Design the piece that joins an air cylinder's rod to the pin of a clamp's toggle. Datum: the pin's axis, with the rod at +z.

- Rod: its shoulder, 14.96 mm across, seats at z 35. Ahead of it is a 7/16-20 stud, 15 mm long, tightened to 20 N m.
- Pin: 9.98 mm, in a hardened bush 12.04 mm outside and 8.8 mm long, pressed in here.
- Links: one each side, inner faces 9.2 mm apart, ends of 9.5 mm radius about the pin. They swing from square to the rod to straight ahead of it.
- Rollers: one on the pin outside each link, 21 mm across, inner faces 17.4 mm apart.
- Slot it slides in: 21.2 mm wide, with corners of 4.5 mm radius at its end wall. Its end wall stops this piece at z −11, once a cycle, and has a 6 mm hole for a punch that knocks the piece back.

The rod pushes with up to 1.4 kN; rollers on the pin take all side load. Quantity 2,000 a year.

The steady load is small, but the nose strikes a wall every cycle and sometimes takes a punch. So it is turned from 42CrMo4 bar that is already quenched and tempered, which needs no hardening after machining.

The body is 20 mm round and clears the 21.2 mm slot. Two milled flats leave a tongue 9 mm thick, 0.1 mm clear of each link. The shoulders stand 11 mm from the pin, so the links' 9.5 mm ends swing past with 1.5 mm to spare. The rollers, 10.5 mm in radius, overlap the round body by 1.3 mm at each side and clear the shoulders by 0.5 mm. The tongue's roots have a 1 mm radius.

The bush seat is reamed to 12 mm. At the other end a 15 mm pilot, 4 mm deep, centres the rod's shoulder, since a thread alone would let it sit askew. The thread is 17.5 mm deep for the 15 mm stud, so the shoulder seats first. The nose is coned to clear the slot's corners, down to a face of 12 x 9 mm, wider than the punch's hole.

The model, in CadQuery:

```python
"""Rod end. A socket for the rod and a tongue between the links; the origin is on the pin's axis."""

import math
import cadquery as cq

ROD_THREAD = (11.11, 1.27)  # 7/16-20 UNF
LEAD_IN = 0.5
BUSH_SEAT_D = 12
WEB_T = 9
END_D, END_NOSE, END_NOSE_D, END_TAIL, TONGUE_ROOT, TONGUE_ROOT_R = 20, 11, 12, 39, 11, 1
END_SEAT, END_SEAT_D, END_TAP, END_DRILL = 35, 15, 17.5, 21


def turned(section):
    """The solid of a half section [(radius, z), ...] about z."""
    return cq.Workplane("XZ").polyline(section).close().revolve(360, (0, 0), (0, 1))


def tapped_hole(thread, tapped, deep, point=140):
    """What a drill and a tap take away, from z = 0 downward."""
    top = thread[0] / 2
    r = round((thread[0] - thread[1]) * 20) / 20 / 2
    return turned([(0, 0), (top, 0), (top, -tapped), (r, -tapped), (r, -deep),
                   (0, -deep - r / math.tan(math.radians(point / 2)))])


def through_hole(d, length, lead_in=LEAD_IN):
    """A hole from z = 0 up to length, with a lead-in at both mouths."""
    r = d / 2
    return turned([(0, 0), (r + lead_in, 0), (r, lead_in), (r, length - lead_in), (r + lead_in, length), (0, length)])


r, nose, seat = END_D / 2, END_NOSE_D / 2, END_SEAT_D / 2
end = turned([(0, -END_NOSE), (nose, -END_NOSE), (r, r - nose - END_NOSE), (r, END_TAIL - LEAD_IN), (r - LEAD_IN, END_TAIL),
              (seat + LEAD_IN, END_TAIL), (seat, END_TAIL - LEAD_IN), (seat, END_SEAT), (0, END_SEAT)])
end = end.cut(tapped_hole(ROD_THREAD, END_TAP, END_DRILL).translate((0, 0, END_SEAT)))

cheek = (
    cq.Workplane("XY")
    .box(END_D - WEB_T / 2, 2 * END_D, END_NOSE + TONGUE_ROOT, centered=(False, True, False))
    .translate((WEB_T / 2, 0, -END_NOSE))
    .edges("|Y").edges("<X").edges(">Z")
    .fillet(TONGUE_ROOT_R)
)
end = end.cut(cheek).cut(cheek.mirror("YZ"))

bush_seat = through_hole(BUSH_SEAT_D, WEB_T).rotate((0, 0, 0), (0, 1, 0), 90).translate((-WEB_T / 2, 0, 0))
result = end.cut(bush_seat)
```
